Braces the two hangers of a robot's parking lock, so that wind can't push them over sideways. Datum: centreline, on the mounting face, at its screws' height; y runs away from the face.
- Mounting face: M6 screws at x = ±83.
- Hangers: inner faces at x = ±113; M5 screws at y = 28.5 and 56.5, z = -20.
- 460 N along x, either way, from the hangers.
- A motor flange 82 mm across, axis at x = 0, z = 38, stands at y = 5 to 16.
- Storm hooks, 6 mm thick, cross this level at x = ±96, out to y = 43.
- The lock turns about y = 92.5, z = -10, and sweeps a 17.5 mm radius.
- It also holds an M18 dock sensor, upright at x = -58, y = 56.5.
- Outdoors; 300 a year.

A sideways load is best carried by a plate in its own plane, so the stay is a flat web just under the motor, at z = -9, with flanges for its neighbours. 2 mm 5052, laser-cut and folded, is enough: each of the two mounting tabs is 46 mm wide and takes 230 N.

The sides fold down 19 mm and bolt flat to the hangers; clinch nuts in them spare a hand inside. Toward the mounting face the web narrows to two tabs that fold up, one on each side of the motor. They start at x = 45, 4 mm outside its flange.

Slots 10 mm wide, out to y = 48.5, let the hooks through with 2 mm on either side. The web ends at y = 72.5, 2.5 mm short of the lock's sweep. A web 2 mm longer would leave only 0.5 mm, and 0.3 mm of error in each of the two folded parts can use that up. The dock sensor gets an 18.5 mm hole in the web, which saves a bracket. Powder coat finishes it.

CAD program (FreeCAD, mm):

```python
"""Lock stay. Takes the wind's side load from the lock's hangers to the mounting face. The brief's datum lies at y = 43.5, z = 52 here."""

import math
import FreeCAD as App
import Part
from FreeCAD import Vector

PLATE_T = 6
PLATE_GAP = 22
OUTER_V = PLATE_T + PLATE_GAP
BACK_V = OUTER_V + PLATE_T
GUARD_T = 1.5
GUARD_V = BACK_V + GUARD_T
POST_BACK_V = 49
HOOK_T = 6
MOUNT_X = 83
MOUNT_W = 20
MOUNT_T = 8
MOUNT_V, HOOK_X = GUARD_V + MOUNT_T, MOUNT_X + MOUNT_W / 2 + HOOK_T / 2
GUARD_SCREWS = [(MOUNT_X, 52), (MOUNT_X, 84)]
BELL_FLANGE_D = 82
CHEEK_T = 3
CHEEK_FRONT_V = POST_BACK_V + 2 * CHEEK_T
LOCK_Z = 42
HANGER_X = 113
STAY_T, STAY_V, STAY_SCREWS = 2, (CHEEK_FRONT_V, 116), [(72, 32), (100, 32)]  # the web ends 2.5 short of the lock's sweep
STAY_SLOT_W, STAY_SLOT_V = 10, 92  # room for a hook that is swung out
STAY_TOP = LOCK_Z + STAY_T / 2
DOCK_SENSOR_AT = (-58, 100)
CLEAR = {3: 3.4, 4: 4.5, 5: 5.5, 6: 6.6}
SENSOR_HOLE = 18.5  # for M18 x 1 sensors
CLINCH = {4: (5.4, 7.9), 5: (6.4, 8.7)}
SIDES = (1, -1)


def corner(before, at, after, radius):
    """Start, middle and end of the arc that rounds a corner."""
    back, ahead = (before - at).normalize(), (after - at).normalize()
    half = back.getAngle(ahead) / 2
    reach = radius / math.tan(half)
    return at + back * reach, at + (back + ahead).normalize() * (radius / math.sin(half) - radius), at + ahead * reach


def outline(corners):
    """A closed face through corners (a, b), or (a, b, radius) where they are rounded."""
    points = [Vector(*c[:2]) for c in corners]
    turns = [corner(points[k - 1], p, points[(k + 1) % len(points)], c[2]) if len(c) > 2 else (p,) for k, (p, c) in enumerate(zip(points, corners))]
    edges = []
    for turn, following in zip(turns, [*turns[1:], turns[0]]):
        if len(turn) == 3:
            edges.append(Part.Arc(*turn).toShape())
        if (following[0] - turn[-1]).Length > 1e-6:
            edges.append(Part.LineSegment(turn[-1], following[0]).toShape())
    return Part.Face(Part.Wire(edges))


def mirrored(half):
    """Corners or places for a > 0, with their mirror images."""
    return [*half, *[(-p[0], *p[1:]) for p in reversed(half)]]


def window(a0, a1, b0, b1, radius):
    return outline([(a, b, radius) for a, b in ((a0, b0), (a1, b0), (a1, b1), (a0, b1))])


def bent(path, t, radius):
    """The section of a bent sheet: one face runs along path, the metal lies to its left."""
    points = [Vector(*p) for p in path]
    ways = [(b - a).normalize() for a, b in zip(points, points[1:])]
    face, back = [], []
    for k, p in enumerate(points):
        into, out = ways[max(k - 1, 0)], ways[min(k, len(ways) - 1)]
        q = p + Vector(-into.y - out.y, into.x + out.x, 0) * (t / (1 + into.dot(out)))
        radii = ((), ()) if k in (0, len(ways)) else ((radius + t,), (radius,)) if into.cross(out).z > 0 else ((radius,), (radius + t,))
        face.append((p.x, p.y, *radii[0]))
        back.append((q.x, q.y, *radii[1]))
    return outline(face + back[::-1])


def along_x(face, x0, x1):
    """Extrudes a face in (y, z)."""
    place = App.Placement(Vector(x0, 0, 0), App.Rotation(Vector(1, 1, 1), 120))
    return face.transformed(place.toMatrix()).extrude(Vector(x1 - x0, 0, 0))


def along_y(face, y0, y1):
    """Extrudes a face in (x, z)."""
    place = App.Placement(Vector(0, y0, 0), App.Rotation(Vector(1, 0, 0), 90))
    return face.transformed(place.toMatrix()).extrude(Vector(0, y1 - y0, 0))


def along_z(face, z0, z1):
    """Extrudes a face in (x, y)."""
    return face.translated(Vector(0, 0, z0)).extrude(Vector(0, 0, z1 - z0))


t, back, top, slot = STAY_T, MOUNT_V, STAY_TOP, (HOOK_X - STAY_SLOT_W / 2, HOOK_X + STAY_SLOT_W / 2)
stay = along_y(bent(mirrored([(HANGER_X, top - 19), (HANGER_X, top)]), t, t), *STAY_V)
for s in SIDES:  # a tab on each side of the brush motor
    tab = along_x(bent([(back, top + 17), (back, top - t), (STAY_V[0], top - t)], t, t), s * (BELL_FLANGE_D / 2 + 4), s * slot[0])
    stay = stay.fuse(tab).removeSplitter()
    stay = stay.cut(along_z(window(s * slot[0], s * slot[1], back, STAY_SLOT_V, 3), top - t, top))

holes = [Part.makeCylinder(CLINCH[5][0] / 2, 2 * HANGER_X, Vector(-HANGER_X, y, z), Vector(1, 0, 0)) for y, z in STAY_SCREWS]
holes.append(Part.makeCylinder(SENSOR_HOLE / 2, t, Vector(*DOCK_SENSOR_AT, top - t)))
holes += [Part.makeCylinder(CLEAR[6] / 2, t, Vector(x, back, z), Vector(0, 1, 0)) for x, z in mirrored(GUARD_SCREWS[:1])]
for hole in holes:
    stay = stay.cut(hole)

result = stay.removeSplitter()
Part.show(result)
```
